We need one idler gear that serves all eight places in a pool robot's side drives. Distances are from the face of the side frame.

It turns on a moulded pin, 12 mm at its root and tapering 0.6 degrees. The cover's socket stops it at 16.2 mm. The mating teeth are module 2.5, 20 degrees. Those of the pinion and the other idler lie from 5.7 to 13.7 mm, those of the wheel from 2.2 to 16.2 mm. Centre distances are 52.5 mm to an 18-tooth pinion, 60 mm to another idler and 55 mm to a 20-tooth wheel. The worst tooth load is 178 N at 37 rpm, in water with sand.

In one place the gear must also rock a brush about four times a second. The brush rides on it with a 5 mm round finger, between the frame and the teeth, on an arm of 24 mm that should swing 3 degrees. Volume is 160,000 a year.

The centre distances fix 24 teeth. Acetal runs wet on a plastic pin without grease, and at 160,000 a year the gear is moulded.

The teeth are 8 mm wide. At 178 N the root sees 178 / (8 × 2.5 × 0.34) = 26 MPa, under half of yield. They are thinned by 0.25 mm, which leaves room for sand. The 26 MPa leaves out the notch at their roots. A sharp corner there would at least double it: acetal cracks first at such a notch, and an idler's teeth bend both ways in every turn. So the roots have a radius of 0.7 mm, which holds the peak to about 1.4 times the 26 MPa, or 36 MPa, at the worst load; it ends below the reach of the mating tips. A 2.6 mm web keeps the section even. The hub is 15.6 mm long, so the gear can't tilt much, and its bore follows the pin's taper.

On the frame side the hub's outside is a cam with six lobes. At 37 rpm they give 3.7 strokes a second, and 1.2 mm of lift on a 24 mm arm swings the brush by 2.9 degrees. The lobes are set to the teeth, so the finger starts in a valley. The mould parts in the middle of the teeth.

CAD program (FreeCAD, mm):

```python
"""Idler gear. z = 0 is the frame side of its teeth, 5.7 mm from the frame's face, and z leads away from the frame."""

import math
import FreeCAD as App
import Part
from FreeCAD import Vector

FRAME_WALL = 3  # chassis, frames, motor box
FINE_DRAFT = 0.6  # bores, ribs and deep walls
ROOT_R, RIB_R = 1.2, 0.7  # inside corners between walls, and at ribs and in close quarters
AXLE_Y = 165
AXLE_Z = 50
WHEEL_COGS = 16
MODULE, BACKLASH = 2.5, 0.25
PINION_TEETH, IDLER_TEETH, WHEEL_TEETH = 18, 24, 20  # pinion, idlers and wheel
GEAR_X, GEAR_W = 169, 8
DRIVE_Z = 71
FRAME_X = 160.3
PIN_D = 12
POST_X = 179.5
BRUSH_LEAN = 30
CAM_R, CAM_LIFT, CAM_LOBES = 9, 1.2, 6


def tan(degrees):
    return math.tan(math.radians(degrees))


def polar(r, degrees, z=0):
    return Vector(r * math.cos(math.radians(degrees)), r * math.sin(math.radians(degrees)), z)


def rod(d, start, end, draft):
    """A round boss or hole of diameter d at start, narrowing by the draft toward end."""
    way = Vector(*end) - Vector(*start)
    return Part.makeCone(d / 2, d / 2 - way.Length * tan(draft), way.Length, Vector(*start), way)


def edges_at(part, level):
    """The edges that lie level at that height."""
    return [e for e in part.Edges if abs(e.CenterOfMass.z - level) < 0.01 and e.BoundBox.ZLength < 0.01]


def pitch_r(teeth):
    return MODULE * teeth / 2


def second_idler():
    first, wheel = Vector(pitch_r(PINION_TEETH + IDLER_TEETH), DRIVE_Z, 0), Vector(AXLE_Y, AXLE_Z, 0)
    a, b, span = pitch_r(2 * IDLER_TEETH), pitch_r(IDLER_TEETH + WHEEL_TEETH), (wheel - first).Length
    turn = App.Rotation(Vector(0, 0, 1), -math.degrees(math.acos((a * a + span * span - b * b) / (2 * a * span))))
    at = first + turn.multVec(wheel - first) * (a / span)
    return at.x, at.y


FIRST_IDLER, SECOND_IDLER = (pitch_r(PINION_TEETH + IDLER_TEETH), DRIVE_Z), second_idler()


def mesh_angles(way):
    """How far first idler, second idler and wheel are turned so that their teeth mesh, toward the front (-1) or the rear."""
    train = [((0, DRIVE_Z), PINION_TEETH), (FIRST_IDLER, IDLER_TEETH), (SECOND_IDLER, IDLER_TEETH), ((AXLE_Y, AXLE_Z), WHEEL_TEETH)]
    angles = [0]
    for (a, a_teeth), (b, b_teeth) in zip(train, train[1:]):
        line = math.degrees(math.atan2(b[1] - a[1], way * (b[0] - a[0])))
        angles.append(line + 180 + 180 / b_teeth - (angles[-1] - line) * a_teeth / b_teeth)
    cog = 360 / WHEEL_COGS
    angles[-1] = min((angles[-1] + k * 360 / WHEEL_TEETH for k in range(5)), key=lambda a: abs((a + cog / 2) % cog - cog / 2))
    return angles[1:]


def teeth_outline(teeth):
    """Involute teeth, 20 degrees, with one on the x axis."""
    pitch = pitch_r(teeth)
    base, tip, root = pitch * math.cos(math.radians(20)), pitch + MODULE, pitch - 1.25 * MODULE

    def half_angle(r):
        roll = math.acos(min(base / r, 1))
        return math.degrees((math.pi * MODULE / 2 - BACKLASH) / 2 / pitch + tan(20) - math.radians(20) - math.tan(roll) + roll)

    edges, step = [], 360 / teeth
    for k in range(teeth):
        up, down = ([polar(r, k * step + side * half_angle(r)) for r in (root, base + 0.15, pitch + 0.4, tip)] for side in (-1, 1))
        edges += [
            Part.LineSegment(up[0], up[1]).toShape(),
            Part.Arc(up[1], up[2], up[3]).toShape(),
            Part.LineSegment(up[3], down[3]).toShape(),
            Part.Arc(down[3], down[2], down[1]).toShape(),
            Part.LineSegment(down[1], down[0]).toShape(),
            Part.Arc(down[0], polar(root - 0.3, (k + 0.5) * step), polar(root, (k + 1) * step - half_angle(root))).toShape(),
        ]
    return Part.Wire(edges)


GEAR_IN, GEAR_OUT = FRAME_X + FRAME_WALL + 0.3, POST_X - 0.3  # ends of the hubs
WEB = 2.6


def gear_disc(teeth):
    """Teeth, rim and web; z = 0 at the inner side of the teeth."""
    rim = pitch_r(teeth) - 1.25 * MODULE - 2.9
    disc = Part.Face(teeth_outline(teeth)).extrude(Vector(0, 0, GEAR_W))
    roots = [e for e in disc.Edges if abs(e.CenterOfMass.z - GEAR_W / 2) < 0.01 and math.hypot(e.CenterOfMass.x, e.CenterOfMass.y) < rim + 3]
    disc = disc.makeFillet(RIB_R, roots)  # tooth roots, where a sharp corner would crack
    disc = disc.cut(rod(2 * rim, (0, 0, 0), (0, 0, (GEAR_W - WEB) / 2), 2))
    disc = disc.cut(rod(2 * rim, (0, 0, GEAR_W), (0, 0, (GEAR_W + WEB) / 2), 2))
    return disc.makeFillet(ROOT_R, [e for way in (-1, 1) for e in edges_at(disc, (GEAR_W + way * WEB) / 2)])


low, high = GEAR_IN - GEAR_X, GEAR_OUT - GEAR_X
valley = 180 + BRUSH_LEAN - mesh_angles(1)[1]

idler = gear_disc(IDLER_TEETH)
idler = idler.fuse(rod(17.4, (0, 0, GEAR_W / 2), (0, 0, high), FINE_DRAFT))
# foot of the hub; the rim's edge at this height lies farther out
idler = idler.makeFillet(ROOT_R, [e for e in edges_at(idler, (GEAR_W + WEB) / 2) if e.BoundBox.XMax < 15])

# lobes that shake the brush
steps = 8 * CAM_LOBES
outline = Part.BSplineCurve()
outline.interpolate(
    Points=[polar(CAM_R + CAM_LIFT * math.sin(math.pi * k / 8) ** 2, valley + 360 * k / steps, low) for k in range(steps)],
    PeriodicFlag=True,
)
cam = Part.Face(Part.Wire([outline.toShape()])).extrude(Vector(0, 0, GEAR_W / 2 - low))
idler = idler.fuse(cam)
idler = idler.makeFillet(RIB_R, [e for e in edges_at(idler, (GEAR_W - WEB) / 2) if e.BoundBox.XMax < 15])

idler = idler.cut(rod(PIN_D + 0.25, (0, 0, low), (0, 0, high), FINE_DRAFT))

result = idler
Part.show(result)
```
